A scrubbing roller hangs between two of these plates, one at each end of the head. Cleaners take one off to change the roller. Datum: the floor under the roller's axis; (rearward, up) in mm.
- Head's end face: two M4 screws at (-27.5, 61) and (20, 63). The head is 68 high and starts at -34.5.
- Bearing stub: two M3 screws at (±10, 30). An 8 mm motor plug passes through the middle.
- A dirt tray is drawn out endwise between 31 and 41.5 rearward. Its pull tab hangs down to 23, and its catch hooks behind an upright edge at 30.
- Load: half of 45 N upward, and about 14 N of drag.
- The head is lifted 12 mm for crossing strips 8 mm high.
- Constant wet, with detergent.
- 4,000 a year; one plate should fit either end.

With every hole square to one face, a flat laser-cut plate will do, and without a bend the same piece serves left and right. I take 3.04 mm 5052 aluminium: it stands up to water, and the actuator has less to lift than with steel. Powder coating covers it after deburring.

The two M4 holes are 4.3 mm, the stub's screws pass through 3.4 mm, and a 9 mm hole lets the motor's plug through.

The rear edge is cut back to 30 mm from the top down to 21.5 mm. That leaves the tray's way open, gives its catch an edge to hook on, and passes 1.5 mm under its tab. Below that the plate runs out to 37 mm.

Its lowest point, after rounding, is 4.7 mm above the floor. That is too low for an 8 mm strip at work, but lifted it stands at 16.7 mm.

The model, in build123d:

```python
"""Wet end plate."""

import math
from functools import cache
from build123d import *

T_PLATE = 3.04
WET_Z = 30
WET_HOOD_Z = 68
STUB_HOLES = (-10, 10)
SCREW_PORTS = ((-27.5, 61), (20, 63))
GUTTER = (31, 41.5, 42)
CUT = Mode.SUBTRACT
Z = Vector(0, 0, 1)


def tan(angle): return math.tan(math.radians(angle))


def outline(corners, grow=0):
    """Face within corners (x, y) or (x, y, radius), grown all round."""
    turn = sum(a[0] * b[1] - a[1] * b[0] for a, b in zip(corners, [*corners[1:], corners[0]]))
    corners = list(corners) if turn > 0 else list(corners)[::-1]
    points, bends = [Vector(c[0], c[1]) for c in corners], []
    for k, p in enumerate(points):
        u, v = (p - points[k - 1]).normalized(), (points[(k + 1) % len(points)] - p).normalized()
        hand = math.copysign(1, u.cross(v).Z)
        p = p + (u + v).cross(Z) * (grow / (1 + u.dot(v)))
        if len(corners[k]) > 2 and corners[k][2]:
            r, half = max(corners[k][2] + hand * grow, 0.5), math.acos(u.dot(v)) / 2
            bends.append([p - u * r * math.tan(half), p + (v - u).normalized() * r * (1 / math.cos(half) - 1), p + v * r * math.tan(half)])
        else:
            bends.append([p])
    edges = []
    for here, ahead in zip(bends, bends[1:] + bends[:1]):
        if len(here) == 3:
            edges.append(Edge.make_three_point_arc(*here))
        if (ahead[0] - here[-1]).length > 1e-6:
            edges.append(Edge.make_line(here[-1], ahead[0]))
    return Face(Wire(edges))


def as_face(shape): return shape if isinstance(shape, Face) else outline(shape)


def pad(plane, shape, depth, mode=Mode.ADD):
    """Extrudes an outline off its sketch plane."""
    extrude(plane * as_face(shape), abs(depth), dir=plane.z_dir * math.copysign(1, depth), mode=mode)


def posts(plane, spots, d, depth, draft=0, mode=Mode.ADD):
    """Round posts off the plane; with draft they narrow on the way."""
    way, far = plane.z_dir * math.copysign(1, depth), d / 2 - abs(depth) * tan(draft)
    seats = [Plane(plane.from_local_coords((x, y, 0)), plane.x_dir, way) for x, y in spots]
    add([Solid.make_cone(d / 2, far, abs(depth), p) if draft else Solid.make_cylinder(d / 2, abs(depth), p) for p in seats], mode=mode)


def holes(plane, spots, d, depth, draft=0): posts(plane, spots, d, depth, draft, CUT)


PLATE_EDGE = GUTTER[0] - 1


def stub_screws(): return [(y, WET_Z) for y in STUB_HOLES]


@cache
def make_wet_end_plate():
    with BuildPart() as plate:
        pad(Plane.XY, [(-34.5, WET_HOOD_Z, 3), (-34.5, 36, 3), (-18, 31, 3), (-17, 17, 4), (22, 3, 14), (37, 14, 5), (37, 21.5, 2), (PLATE_EDGE, 21.5, 2), (PLATE_EDGE, WET_HOOD_Z, 3)], T_PLATE)
        holes(Plane.XY, SCREW_PORTS, 4.3, T_PLATE)
        holes(Plane.XY, stub_screws(), 3.4, T_PLATE)
        holes(Plane.XY, [(0, WET_Z)], STUB_BORE, T_PLATE)
    return plate.part


STUB_BORE = 9

result = make_wet_end_plate()
```
